The rear end of a balancing cylinder needs a plug that passes the cylinder's pull on to a pivot eye. Oil works only on the rod's side of the piston; the space behind it holds air, which must breathe. Datum: the tube's rear end face.

1. Tube: 114.3 mm outside, with an internal M95 x 2 thread 20 mm deep and a relief behind it to 25 mm.
2. The piston comes to 30 mm inside the end face.
3. Eye: M30 x 2 thread, 42 mm deep, its face 30 mm behind the datum. A lock nut 15 mm thick goes between, because the eye must be clocked.
4. Pull: 71 kN in work, 122 kN at 250 bar.
5. Two bought breathers, M8, 6 mm long, 12 mm across flats.
6. It must be tightened with the tube already welded up.
7. 800 a year.

Pull runs straight through this piece, so plug, flange and stud are turned as one from C45 bar. The weakest section is the 27 mm relief behind the M30 thread: 122,000 / 573 mm² = 213 MPa, at the highest pressure.

The M95 thread is 17 mm long and ends 22 mm inside the tube, 8 mm short of the piston. A 113 mm flange, 10 mm thick, seats on the tube's end and fixes the depth.

The stud is 58 mm long. It reaches 38 mm into the eye, passes the 15 mm nut and leaves 5 mm between nut and flange, so the eye can be turned to its angle and locked.

Two 6.8 mm holes go right through, 37 mm from the axis, and are tapped M8 for the breathers. Before these go in, a pin spanner fits the same holes. As no oil reaches this end, there is no seal groove.

The part in CadQuery (millimetres):

```python
"""Cylinder base. Z runs from the eye's pivot toward the piston; the tube's rear end face lies at z = 125."""

import cadquery as cq

TAP_DRILL = {3: 2.5, 4: 3.3, 5: 4.2, 6: 5, 8: 6.8, 10: 8.5, 12: 10.2, 16: 14, 20: 17.5, 24: 21, 30: 28}
EYE_NECK = 95
TUBE_FROM = 125
ROD_STUD = 38

THREAD_R = 47.5
BASE_AT = TUBE_FROM - 10
BREATHERS = [(0, 37), (0, -37)]
CYLINDER_BASE_PROFILE = [
    (0, EYE_NECK - ROD_STUD),
    (15 - 1.5, EYE_NECK - ROD_STUD),
    (15, EYE_NECK - ROD_STUD + 1.5),
    (15, BASE_AT - 4),
    (13.5, BASE_AT - 4),
    (13.5, BASE_AT),
    (56.5 - 2, BASE_AT),
    (56.5, BASE_AT + 2),
    (56.5, TUBE_FROM - 0.5),
    (56.5 - 0.5, TUBE_FROM),
    (46, TUBE_FROM),
    (46, TUBE_FROM + 5),
    (THREAD_R, TUBE_FROM + 5),
    (THREAD_R, TUBE_FROM + 22 - 1.5),
    (THREAD_R - 1.5, TUBE_FROM + 22),
    (0, TUBE_FROM + 22),
]

part = cq.Workplane("XZ").polyline(CYLINDER_BASE_PROFILE).close().revolve(360, (0, 0), (0, 1))

# air ways and spanner holes, widened to the breathers' thread
base_face = cq.Workplane(cq.Plane(origin=(0, 0, BASE_AT), xDir=(1, 0, 0), normal=(0, 0, -1)))
part = part.copyWorkplane(base_face).pushPoints(BREATHERS).cboreHole(TAP_DRILL[8], 8, 9)

result = part
```
